- Top of a lab vehicle; holds the pins that locate a microplate. Spills must stay out of its openings as far as possible.
- Datum: middle of the shell's top edge; x rearward, y right, z up.
- Shell: 186 x 105 outside, R10, wall 2; inner rim top at z -1.5.
- Pillars with M3 threads, tops at z -1.5: x ±40, y ±38.5.
- Eight pins, 4.03 mm, held firmly upright: x -86.7 and 45.7 at y ±36.5; x -79.7 and 38.7 at y ±45.1.
- Two sensor barrels, threaded M5 x 0.5 and screwed into the deck, looking up: (-68.5, -40.5), (27.5, 40.5).
- A neck 6 wide at y 21 passes through and sweeps x ±85. Its carrier below, y -11.5 to 24, rises to z 0 over the same sweep. A clamp beside it, y 24 to 32.4, rises to z -2.
- A blade slides above, underside at z 5.
- A gutter below, x ±87, y 12.5 to 26, beside the carrier's rail, catches what falls past the neck.
- Ethanol wiping; 150 a year.

The pins need accurate holes in something stiff, so the deck is milled from 6061 and anodised black.

The plate is 2.5 mm thick, with a 1.5 mm spigot that drops into the shell with 0.3 mm to spare and sits on the pillars. Together they give each pin 4 mm of press length in a 4 mm hole.

The neck's slot is 172 x 8 mm, 1 mm clear all round. It lies in a raised band with a flat top 58 mm wide. The band is 1.5 mm high, so liquid on the deck beside it runs round the slot, and the blade still has 1 mm above it. What lands on the band itself while the blade is out can still run into the slot, and is left to the gutter.

The carrier would strike the spigot when raised. A pocket of 176 x 39 mm, cut 2 mm deep from below, gives it 0.5 mm. It lies wholly under the band, so 3.5 mm of metal remains there.

The part in build123d (millimetres):

```python
"""Deck."""

from build123d import *

BODY_L, BODY_W, BODY_R, WALL = 186, 105, 10, 2
DECK_T, DECK_EDGE, SPIGOT, SPIGOT_GAP = 2.5, 1, 1.5, 0.3
BAND_L, BAND_W, BAND_H = 183, 58, 1.5  # raised band under the blade, ends set in for the edge cutter
SLOT_L, SLOT_W, SLOT_R, SLOT_Y = 172, 8, 1.6, 21  # the slot lies beside the rail, over a gutter
POCKET_L, POCKET_W, POCKET_Y, POCKET_R, POCKET_H = 176, 39, 6.5, 5.5, 2  # room for the raised carrier
M3_CLEAR = 3.4
M3_CSK = 6.8
NEST_L, NEST_W, NEST_X = 128.4, 86.2, -20.5
PIN_D = 4
END_PIN_Y, SIDE_PIN_X = 36.5, 59.2
SIDES = [(i, j) for i in (-1, 1) for j in (-1, 1)]
PINS = [(NEST_X + i * x, j * y) for x, y in (((NEST_L + PIN_D) / 2, END_PIN_Y), (SIDE_PIN_X, (NEST_W + PIN_D) / 2)) for i, j in SIDES]
EYE_D = 5  # tapped M5 x 0.5, drawn as a plain hole
EYES = [(NEST_X + i * 48, i * 40.5) for i in (-1, 1)]  # sensors under two opposite corners of a seated plate
PILLAR_X = 40
PILLAR_Y = 38.5
PILLARS = [(i * PILLAR_X, j * PILLAR_Y) for i, j in SIDES]

inset = WALL + SPIGOT_GAP
with BuildPart() as deck:
    with BuildSketch():
        RectangleRounded(BODY_L, BODY_W, BODY_R)
    extrude(amount=DECK_T)
    fillet(deck.edges().group_by(Axis.Z)[-1], DECK_EDGE)
    with BuildSketch():
        RectangleRounded(BODY_L - 2 * inset, BODY_W - 2 * inset, BODY_R - inset)
    extrude(amount=-SPIGOT)
    with BuildSketch(Plane.YZ):  # band with coved flanks
        with Locations((0, DECK_T + BAND_H / 2)):
            Rectangle(BAND_W + 2 * BAND_H, BAND_H)
        with Locations(*[(j * (BAND_W / 2 + BAND_H), DECK_T + BAND_H) for j in (-1, 1)]):
            Circle(BAND_H, mode=Mode.SUBTRACT)
    extrude(amount=BAND_L / 2, both=True)
    with BuildSketch():
        with Locations((0, SLOT_Y)):
            RectangleRounded(SLOT_L, SLOT_W, SLOT_R)
        with Locations(*PINS):
            Circle(PIN_D / 2)
        with Locations(*EYES):
            Circle(EYE_D / 2)
    extrude(amount=DECK_T + BAND_H, both=True, mode=Mode.SUBTRACT)
    with BuildSketch(Plane.XY.offset(-SPIGOT)):
        with Locations((0, POCKET_Y)):
            RectangleRounded(POCKET_L, POCKET_W, POCKET_R)
    extrude(amount=POCKET_H, mode=Mode.SUBTRACT)
    with Locations(*[(x, y, DECK_T) for x, y in PILLARS]):
        CounterSinkHole(M3_CLEAR / 2, M3_CSK / 2, counter_sink_angle=90)

result = deck.part
```
